A spring balancer in a palletizing robot rocks on two trunnions and pulls on a clevis, and one pin should serve all three places, 90 a year. At a trunnion the pin sits in a 70 mm thick wall with a 60 mm bore, crosses a 3 mm gap and carries a bronze bush 35 mm long, which rocks about 40 degrees under 23 kN. The clevis has two ears of 32 mm with a 44 mm slot between, all bored 60, where a spherical bearing's ball pulls with 46 kN. Each place is reached from one side only, and the outer face round the bore is flat to a radius of 59 mm. The pin may neither turn nor creep out.

Both places ask for the same length: 70 + 3 + 35 = 108, and 32 + 44 + 32 = 108. So one shank of 59.96 x 108 fits all three.

Access from one side calls for a head. It is 112 x 12, inside the flat face, with three countersunk M8 screws on an 88 circle. They keep the pin from turning as well as from coming out.

In the clevis, half the pull at half the ears' spacing gives at most 23 × 38 = 874 N m, or 41 MPa in a 60 mm bar. At a trunnion, 23 kN acts 20 mm from the wall, 22 MPa. Strength is no issue, but the bush rubs back and forth on one spot. I therefore turn the pin from 16MnCr5, case-harden it, and grind it where the bush runs. The hard skin resists wear and the core stays tough. A 1 mm chamfer leads it in.

The part in FreeCAD (millimetres):

```python
"""Balancer pin."""

import math

import FreeCAD as App
import Part
from FreeCAD import Vector

LEAD = 1  # lead-in chamfers
SLIP = 0.04  # play on a diameter
CLEAR = {3: 3.4, 4: 4.5, 5: 5.5, 6: 6.6, 8: 9, 10: 11, 12: 13.5, 16: 17.5, 20: 22}
CAP = 12
ROD = 60
PIN_LENGTH = 108


def polar(r, degrees):
    return r * math.cos(math.radians(degrees)), r * math.sin(math.radians(degrees))


def ring(count, r, start=0):
    return [polar(r, start + 360 * k / count) for k in range(count)]


def turned(profile):
    """A profile of (radius, level), revolved about the Z axis."""
    points = [Vector(r, 0, z) for r, z in profile]
    face = Part.Face(Part.makePolygon([*points, points[0]]))
    return face.revolve(Vector(0, 0, 0), Vector(0, 0, 1), 360)


def through(size, depth, level, points, sink):
    """The room that countersunk holes take."""
    r = CLEAR[size] / 2
    side = [(0, 1), (sink / 2, 1), (sink / 2, 0), (r, r - sink / 2), (r, -depth - 1), (0, -depth - 1)]
    tool = turned(side)
    return [tool.translated(Vector(u, v, level)) for u, v in points]


PIN_BOLTS = ring(3, 44, 180)


def chamfered(profile):
    points = []
    for before, (r, z, *cut), after in zip([profile[-1], *profile], profile, [*profile[1:], profile[0]]):
        for other in (before, after) if cut else ():
            part = cut[0] / math.dist(other[:2], (r, z))
            points.append((r + (other[0] - r) * part, z + (other[1] - z) * part))
        points += [] if cut else [(r, z)]
    return points


BALANCER_PIN_PROFILE = [(0, -PIN_LENGTH), ((ROD - SLIP) / 2, -PIN_LENGTH, LEAD), ((ROD - SLIP) / 2, 0), (56, 0, 0.5), (56, CAP, LEAD), (0, CAP)]
BALANCER_PIN_HOLES = through(8, CAP, CAP, PIN_BOLTS, sink=18)

piece = turned(chamfered(BALANCER_PIN_PROFILE))
for hole in BALANCER_PIN_HOLES:
    piece = piece.cut(hole)

result = piece.removeSplitter()
Part.show(result)
```
